Close the gas end of a damper reservoir with a cap that can be taken out for service. The nitrogen reaches 45 bar.

The tube's bore is 45 mm. A snap ring of 2.5 mm round wire sits in a groove there, half its wire standing into the bore, so it is 42.5 mm across inside. Take the ring's centre plane as datum, positive outward. The bore is smooth for sealing only below −3.8 mm, and the tube ends at +4.75 mm. The cap goes in first, then the ring, and gas pushes the cap out against it. The ring must not be able to jump out under pressure.

A flush gas valve with an R 1/8 thread, 8 mm long, goes in the middle. Mud and salt outside; 20,000 a year.

Gas pushes on the cap with 4.5 × 1,590 = 7.2 kN, and the pressure itself can do the locking. I turn the cap from 6061-T6 bar, 44.9 mm across and 11 mm thick.

Its outer corner is a round seat of 1.4 mm radius that cups the wire ring. Above it a 42.1 mm step stands just inside the ring, so the ring cannot close inward and leave its groove until the cap is pushed back.

The O-ring groove, for 2.5 mm cord, lies from 4.6 to 7.8 mm below the ring's centre, in the smooth bore. The middle is 8 mm thick, to give the valve its full thread. As a plate it sees roughly 45 MPa, about twice that at the hole. A shallow recess, 36 mm across and 3 mm deep, leaves the gas a little more room.

The part in CadQuery (millimetres):

```python
"""End cap. z = 0 is its gas face and z points outward; the wire ring's centre plane, the brief's datum, is at z = 10.25."""

import math

import cadquery as cq

RES_BORE = 45
SPIGOT_PLAY = 0.1
CORD_W = 3.15
CORD_DEEP = 2
EDGE = 0.5
LID_T, LID_STEP, LID_RING_Z, LID_CUP_D = 11, 2, 2.5, 36
WIRE_R = 1.4
GAS_D = 9.73
GAS_L = 8

d, seat_z = RES_BORE - SPIGOT_PLAY, LID_T - LID_STEP + WIRE_R
step = d - 2 * WIRE_R
groove_d = RES_BORE - 2 * CORD_DEEP
seat_mid = WIRE_R * math.sqrt(0.5)

result = (
    cq.Workplane("XZ")
    .moveTo(GAS_D / 2, LID_T - GAS_L)
    .lineTo(LID_CUP_D / 2, LID_T - GAS_L)
    .lineTo(LID_CUP_D / 2, 0)
    .lineTo(d / 2 - EDGE, 0)
    .lineTo(d / 2, 2 * EDGE)
    # cord groove
    .lineTo(d / 2, LID_RING_Z)
    .lineTo(groove_d / 2, LID_RING_Z)
    .lineTo(groove_d / 2, LID_RING_Z + CORD_W)
    .lineTo(d / 2, LID_RING_Z + CORD_W)
    # the wire ring's round seat about the diameter d
    .lineTo(d / 2, seat_z - WIRE_R)
    .threePointArc((d / 2 - seat_mid, seat_z - seat_mid), (step / 2, seat_z))
    .lineTo(step / 2, LID_T)
    .lineTo(GAS_D / 2, LID_T)
    .close()
    .revolve(360, (0, 0, 0), (0, 1, 0))
)
```
